This link in a scissor fork takes 13.5 kN from a 25 mm trunnion and passes it to two 18 mm pins that draw the scissors together, up to two thirds of it to the forward one; from the trunnion's centre the pins lie 262.3 forward and 170.7 rearward, both 17 lower. It has the lane from the trunnion block's face to 7.7 outside it, the pins' bushes are centred 17.7 outside that face, and the trunnion's circlip must stay within the lane; the fork's floor is 32 below the trunnion. With the fork raised, a 20 mm pin is fitted through the link 56 forward of the trunnion and level with it, and a proximity switch 233 forward, looking down from 8 above trunnion height, must see the link 1 mm beyond that position; the link moves forward to raise the fork. 600 are needed a year.

The thrust leaves through bushes 14 outside the bar's middle, so the bar is bent sideways as well as pushed ahead of the trunnion and pulled behind it. At the forward pin that is up to 9 kN × 14 = 126 N m, or about 430 MPa in the full section of 31.5 × 7.5. Beside the pin's hole, 13.5 of that depth is left for about half the moment, which makes some 500 MPa. S355 would yield at either. The bar is therefore 42CrMo4, pre-hardened to about 30 HRC, which yields near 700 MPa. As a strut of 262 to the forward pin, it would buckle only at some 33 kN.

It is laser-cut from 8 mm plate and ground to 7.5, which fits the lane. The pivot holes are reamed in one jig. A milled recess, 35 across and 2.5 deep, sinks the trunnion's circlip.

The bar deepens to 51.5 around the trunnion hole and the 21 mm access hole for the pin. A small raised flag passes 2 below the switch. The underside clears the fork's floor by 1.5.

The model, in FreeCAD:

```python
"""Right tie bar. Joins the pins of both scissors to the trunnion; the edge of its flag reaches the switch 1 past the raised position.

x = 0 is the face toward the trunnion block, and +x points outward; forward is -y. The trunnion's centre is at y = 241, z = 45.
"""

import math
import FreeCAD as App
import Part
from FreeCAD import Vector

PLATE = 6
FORK_T = 5
FORK_LOW = 90
FORK_HIGH = 330
TRAY_Z = 7
TRAY_FLOOR = TRAY_Z + PLATE
ARM = 400
TRACK_R = 15
SLIDER_D = 18
STATIONS = (-305, 128)
PIN_Z = TRAY_FLOOR + TRACK_R
RISE = FORK_HIGH - FORK_T - TRACK_R - PIN_Z
RUN = math.sqrt(ARM ** 2 - RISE ** 2)
TIE_T = 7.5
SCREW_Z = 45
THRUST_Y = 153
THRUST_L = 64
NUT_Y = 221
NUT_L = 40
THRUST_PIN_Y = THRUST_Y + THRUST_L / 2
THRUST_PIN_D = 20
TRUNNION_Y, TRUNNION_D, RING_RECESS_D, RING_RECESS = NUT_Y + NUT_L / 2, 25, 35, 2.5
SWITCH_FACE, FLAG_Z = 11, 51
LIFT_SWITCHES = [(8, FLAG_Z + 2 + SWITCH_FACE), (-35, FORK_LOW - FORK_T - 3 - SWITCH_FACE)]


def outline(points):
    """A face in the YZ plane from its (y, z) corners."""
    corners = [Vector(0, y, z) for y, z in points]
    return Part.Face(Part.makePolygon(corners + corners[:1]))


def holes(points, d):
    return [Part.makeCylinder(d / 2, TIE_T + 2, Vector(-1, y, z), Vector(1, 0, 0)) for y, z in points]


BACK_X = Vector(-1, 0, 0)
SLIDER_PINS = [y + RUN for y in STATIONS]

front, rear, top, flag = SLIDER_PINS[0] - 18, SLIDER_PINS[1] + 20, PIN_Z + 18, LIFT_SWITCHES[0][0] + 1
profile = outline([(front, TRAY_FLOOR + 1.5), (rear, TRAY_FLOOR + 1.5), (rear, top), (NUT_Y + 110, top), (NUT_Y + NUT_L + 15, 66), (THRUST_PIN_Y - 12, 66),
                   (THRUST_PIN_Y - 70, top), (flag + 22, top), (flag + 16, FLAG_Z), (flag, FLAG_Z), (flag - 1, top), (front, top)])
p = profile.extrude(Vector(TIE_T, 0, 0))

cutters = holes([(y, PIN_Z) for y in SLIDER_PINS], SLIDER_D)
cutters += holes([(TRUNNION_Y, SCREW_Z)], TRUNNION_D)
cutters += holes([(THRUST_PIN_Y, SCREW_Z)], THRUST_PIN_D + 1)  # the thrust pin goes in through this
for cutter in cutters:
    p = p.cut(cutter)
p = p.cut(Part.makeCylinder(RING_RECESS_D / 2, RING_RECESS, Vector(TIE_T, TRUNNION_Y, SCREW_Z), BACK_X))

result = p
Part.show(result)
```
